- Rear wheel of a light toy that runs on smooth indoor floors at up to 0.3 m/s and turns on the spot, so the wheel swivels often.
- Axle: a fixed 2 mm steel pin, 9 mm above the floor.
- Fork: its cheeks stand 5.8 apart at the pin and 5.6 at the roof, which is 18.6 above the floor.
- Load: about half a newton in play. A child pressing 50 N on the rear end of the back puts nearly all of that here.
- Dust and hair from the floor; no upkeep.
- 100,000 a year.

The pin's height fixes the diameter at 18 mm, which leaves 0.6 under the fork's roof. Acetal turns on steel without upkeep, and as a moulding the wheel is a single piece with no bearing to fit.

The bore is 2.2 for the 2 mm pin. The hub is 5.3 wide, a little more than the 4.6 rim, so only the small hub can touch the cheeks and the rim never rubs. Under the 50 N press the pin bears with 50 / (2 x 5.3) = 4.7 MPa.

Between hub and rim a 1.8 mm web is enough and keeps the sections even. The tread is crowned, so it meets the floor near its middle and swivels easily. The mould parts on the middle plane, and both sides are alike. The price is a gate mark on the tread, which has to be cut flush.

The model, in CadQuery:

```python
"""Castor wheel, drawn lying on its side: the pin's axis is Z, and the origin is the wheel's centre, 9 above the floor in use."""

import math

import cadquery as cq

PIN = 2
CASTOR_D = 18
CASTOR_W = 4.6
CASTOR_WEB = 1.8

r, w, hub = CASTOR_D / 2, CASTOR_W / 2, CASTOR_W / 2 + 0.35

# The tread's arc leaves the rim along (1, -1.2); bulge is its sagitta over its chord
bulge = math.tan((math.atan2(w, 0.8) - math.atan2(1.2, 1)) / 2) / 2

wheel = (
    cq.Workplane("XZ")
    .moveTo(PIN / 2 + 0.1, 0)
    .lineTo(PIN / 2 + 0.1, hub)
    .lineTo(2.6, hub)
    .lineTo(2.8, CASTOR_WEB / 2)
    .lineTo(r - 2.2, CASTOR_WEB / 2)
    .lineTo(r - 2, w)
    .lineTo(r - 0.8, w)
    .threePointArc((r - 0.4 + bulge * w, w / 2 + bulge * 0.8), (r, 0))
    .mirrorX()
    .revolve(360, (0, 0, 0), (0, 1, 0))
)

result = wheel
```
